The rear cross member of an outdoor figure's base closes the frame between two side rails and holds the socket for the supply cable. The side rails are box tubes 40 mm wide, 80 high and 2 thick, lying on the floor with centre lines 660 apart, and the base must end flush at 700 wide. The socket faces rearward, centred 323 to the right of the base's centre line and 48 above the floor; it has a 28 mm body reaching 20 behind the outer face, a 41 mm square flange and four M3 screws on a 32 mm square, and its 14 mm harness continues forward inside the right side rail. Either of two floor anchor points on the rear face may pull down with 200 N in a gale, and 20 rails are needed a year.

The rail has to join two tubes and give the harness a covered way round the corner. I saw it from the same 40 × 80 × 2 box tube in S235, with a 45° mitre at each end. It is 700 long outside and 620 inside, so the corners close flush and the bores of the two tubes meet.

The closed tube then serves as the socket's housing, with no separate box. Only the outer wall is opened: a 29 mm hole gives the 28 mm body 0.5 mm all round. Four M3 threads are tapped straight into the 2 mm wall, which gives four turns at 0.5 pitch. That is enough for a light flange, and no nuts are needed inside a tube that can't be reached.

The socket's centre lies 27 mm from the outer corner, so the harness runs almost straight into the side rail. The anchor loads are small for an 80 mm deep section.

The part in build123d (millimetres):

```python
"""Socket rail. The closed tubes of the base are the socket's housing.
It is drawn along z, from the left side rail's centre line to the right one's. y is up from its middle, 40 above the floor,
and its outer face, x = -20, looks rearward. SOCKET_AT alone is in the base's directions: x to the left, y to the rear, z up from the floor."""

from collections import namedtuple
from math import radians, tan
from build123d import *

BASE_LENGTH, BASE_WIDTH, BASE_HEIGHT = 1750, 700, 80
RAIL = (40, BASE_HEIGHT, 2)
SOCKET_AT = Vector(-323, BASE_LENGTH, 48)
SOCKET_D = 28
SOCKET_HOLES = 32
RIGHT = Vector(-1, 0, 0)
BACK = Vector(0, 1, 0)
Cut = namedtuple("Cut", "section length start end", defaults=((0, 0), (0, 0)))  # along z; each end is (mitre, bevel)


def sawn(cut):
    width, height, wall = cut.section
    with BuildPart() as tube:
        with BuildSketch(Plane.XY.offset(-width)):
            RectangleRounded(width, height, 2 * wall)
            RectangleRounded(width - 2 * wall, height - 2 * wall, wall, mode=Mode.SUBTRACT)
        extrude(amount=cut.length + 2 * width)
        for z, (mitre, bevel), keep in ((0, cut.start, Keep.TOP), (cut.length, cut.end, Keep.BOTTOM)):
            split(bisect_by=Plane((0, 0, z), z_dir=(-tan(radians(mitre)), -tan(radians(bevel)), 1)), keep=keep)
    return tube.part


RAIL_X = (BASE_WIDTH - RAIL[0]) / 2
END_RAIL = Cut(RAIL, 2 * RAIL_X, (45, 0), (-45, 0))
SOCKET_SEAT = Plane((-RAIL[0] / 2, SOCKET_AT.Z - BASE_HEIGHT / 2, RAIL_X - SOCKET_AT.X), x_dir=BACK, z_dir=RIGHT)  # on the outer wall; in the rail's directions BACK is up and RIGHT is rearward


def holes(diameter, *spots):
    with BuildSketch(mode=Mode.PRIVATE) as pattern:
        with Locations(*spots):
            Circle(diameter / 2)
    return pattern.sketch


def square(width, height=None):
    return [(x * width / 2, y * (height or width) / 2) for x in (1, -1) for y in (1, -1)]


with BuildPart() as rail:
    add(sawn(END_RAIL))
    with BuildSketch(SOCKET_SEAT):
        add(holes(SOCKET_D + 1, (0, 0)) + holes(3, *square(SOCKET_HOLES)))
    extrude(amount=-2 * RAIL[2], mode=Mode.SUBTRACT)

result = rail.part
```
